Dust is drawn from a machine's work chamber by the laboratory's extractor. This part joins the extractor outside to the hose inside, through the rear panel. Lengths count from the panel's outer face.

- Panel: 4 mm thick, with a 27.3 mm hole.
- Inside, a back nut M27 × 1.5, 6 mm thick, holds it.
- Outside: a push-on extractor cuff of 32 mm bore.
- Inside: a rubber suction hose of 22 mm bore, which begins 12 mm behind the outer face.
- Flow: about 50 m³/h, with 100 mbar of suction available.
- Beside it, a raised panel begins 31 mm from the hole's axis.
- It carries silicon and moulding-compound dust, sometimes damp. The cuff is pulled off by hand.
- Make 30 a year.

Everything here is round and coaxial, so the spigot is turned from black acetal bar in one piece. Acetal takes a clean thread and does not corrode in damp dust.

Outside, it is 32 mm in diameter and stands 18 mm proud. A shallow waist of 30 mm gives a soft cuff something to settle into. The 32 mm body also forms the shoulder against the panel.

The M27 neck is 12 mm long: 4 mm for the panel, 6 mm for the nut and 2 mm to spare. Behind it a 23.2 mm tail stretches the 22 mm hose, and its end tapers to 21.5 mm so the hose can be started.

The bore is 18 mm, which leaves 2.6 mm of wall in the tail, and opens to 25 mm at the mouth. At 50 m³/h the air runs at 55 m/s. That takes about 18 mbar of the suction, the price of passing through this hose.

CAD program (OpenSCAD, mm):

```openscad
// Vacuum spigot. Takes a 32 mm extractor cuff; M27 x 1.5 through the panel, and a tail over which the suction hose is stretched.

$fn = 96;

SPIGOT_D = 32;
SPIGOT_L = 18;
HOSE_D = 22;
SPIGOT_MOUTH = [[25, SPIGOT_L], [25, 3], [18, -2]];  // diameter, z
SPIGOT_WAIST = [[SPIGOT_D, 4], [SPIGOT_D - 2, 7], [SPIGOT_D - 2, 12], [SPIGOT_D, 15]];
NECK_D = 27;
NECK_L = 12;
TAIL_D = 23.2;
TAIL_L = 28;

// Revolves a profile of [diameter, z] about z.
module turned(profile) {
    rotate_extrude()
        polygon([for (p = profile) [p[0] / 2, p[1]]]);
}

turned([
    each SPIGOT_MOUTH,
    [SPIGOT_MOUTH[2][0], -TAIL_L],
    [HOSE_D - 0.5, -TAIL_L],
    [TAIL_D, 4 - TAIL_L],
    [TAIL_D, -NECK_L],
    [NECK_D - 2, -NECK_L],
    [NECK_D, 1 - NECK_L],
    [NECK_D, 0],
    [SPIGOT_D, 0],
    each SPIGOT_WAIST,
    [SPIGOT_D, SPIGOT_L - 0.5],
    [SPIGOT_D - 1, SPIGOT_L]
]);
```
